When a servo motor's brake closes, springs push a friction disc against this fixed part with 760 N, and it takes half of the 21 N m braking torque. Taking the friction face as datum, the disc behind it is 92 mm outside and has a toothed bore about 57 mm across; a toothed hub of 56 mm diameter turns through the part; three 8 mm spacers for M5 screws meet the face on a 103 mm circle, at 30°, 150° and 270°. The brake is fitted through a 120 mm bore, and the rotor turns 14 mm ahead of the face. 3,000 a year are wanted.

What matters is a flat face on a simple ring. It is laser cut from S235, drilled, ground on both sides and blackened.

An outside of 116 mm passes the 120 mm bore with 2 mm a side, and still leaves 3.75 mm of steel outside the screw holes. The 64 mm bore clears the hub's teeth by 4 mm all round and leaves a friction band from 32 to 46 mm radius. Over that band 760 N makes only 0.22 MPa.

The plate is 4.5 mm thick. With 5 mm screw heads in front, it ends 9.5 mm ahead of the face, so 4.5 mm remain to the rotor. Three 5.5 mm holes pass the screws; half the torque puts 10.5 / 0.0515 / 3 = 68 N on each, which the clamped joint carries by friction.

CAD program (CadQuery, mm):

```python
"""Brake plate. z runs rearward from the front face, where the screw heads sit; the friction face is at z = PLATE_T."""

import cadquery as cq

CLEAR = {2: 2.4, 3: 3.4, 4: 4.5, 5: 5.5, 8: 9}
BRAKE_D = 116
PLATE_T = 4.5
PLATE_BORE = 64
BRAKE_PCD = 103
SPACER_FROM = 30

result = (
    cq.Workplane("XY")
    .circle(BRAKE_D / 2)
    .circle(PLATE_BORE / 2)
    .extrude(PLATE_T)
    .faces(">Z")
    .workplane(origin=(0, 0, PLATE_T))
    .polarArray(BRAKE_PCD / 2, SPACER_FROM, 360, 3)
    .hole(CLEAR[5])
)
```
